- Holds a mower's cloth grass bag open and hangs it from a hard lid.
- Datum: the lid's rim plane; x from the centre, y rearward, z up.
- Lid: a rib presses down at z 9.5. Screws of 2.9 mm come from below at (±162, 42) and (±100, 438).
- Bag: clips for 7 mm wire, 180 mm long, sit midway along every side. The mouth is 324 mm wide between wire centres, from y 12, z 6 down to y -87, z -213.
- The mouth's lower edge leans on the mower with 145 N when the bag holds 120 N of wet grass.
- Two 6 mm steel stays get welded on, one each side, from 20 mm above the lower corner to y 250 on the upper rail.
- Always damp.
- 50,000 a year.

The clips ask for 7 mm wire, and one length can make the whole frame: rear bar, two upper rails, two legs and the mouth's lower bar. I bend it from S235 with 14 mm radii, twice the wire's thickness, and zinc plate it after the stays are welded in, so the welds are covered too.

The two ends meet at the middle of the rear bar with an 8 mm gap. The bag's 180 mm clip bridges it and the lid's screws hold both ends, so that joint needs no weld.

The legs are 240 mm long. Half of 145 N at the end of a bare leg would give 17 N m and about 520 MPa, far past yield. The frame therefore relies on its stays to carry that push into the rails.

Four 3.1 mm holes pass the lid's screws and leave almost 2 mm of wire on each side.

The model, in CadQuery:

```python
"""Bag frame, in the mower's coordinates: the lid's rim plane, LID, starts at y 391, z 329 and rises 31 degrees to the rear."""

import cadquery as cq

SIDES = (-1, 1)  # right, left
FLAP_HINGE = (310, 275)
SHUT_ANGLE = -59
FLAP_SKIRT = 6
# the mower's rear face, on which the mouth's lower edge leans
SHUT = cq.Location((0, *FLAP_HINGE), (SHUT_ANGLE, 0, 0)) * cq.Location((0, 0, FLAP_SKIRT))


def mirrored(half):
    """A run of points, and back along its mirror image."""
    return [(-x, *rest) for x, *rest in half] + half[::-1]


LID_ORIGIN, LID_ANGLE = (391, 329), 31
LID = cq.Location((0, *LID_ORIGIN), (LID_ANGLE, 0, 0))
FRAME_D = 7
FRAME_X = 162
FRAME_Z = 6
FRAME_R = 14
FRAME_Y = (12, 438)
CLIP_R = FRAME_D / 2 + 1.2
FRAME_SCREWS = [(s * x, y) for x, y in ((FRAME_X, 42), (100, FRAME_Y[1])) for s in SIDES]


def on_side(place, y, z):
    """Where a point of a tilted frame lies in the side view."""
    return (place * cq.Location((0, y, z))).toTuple()[0][1:]


MOUTH_FOOT = on_side(SHUT, 208.5, CLIP_R)  # the frame's foot, in its clip, leans on that face
BAG_CORNERS = [MOUTH_FOOT, *[on_side(LID, y, FRAME_Z) for y in FRAME_Y]]
FRAME = mirrored([(4, *BAG_CORNERS[2]), *[(FRAME_X, *p) for p in BAG_CORNERS[::-1]]])

path = cq.Wire.makePolygon([cq.Vector(*p) for p in FRAME]).fillet(FRAME_R)
screw_holes = cq.Workplane(cq.Plane(LID)).pushPoints(FRAME_SCREWS).circle(3.1 / 2).extrude(20)

frame = (
    cq.Workplane(cq.Plane(origin=FRAME[0], xDir=(0, 1, 0), normal=(-1, 0, 0)))
    .circle(FRAME_D / 2)
    .sweep(path)
    .cut(screw_holes)
)

result = frame
```
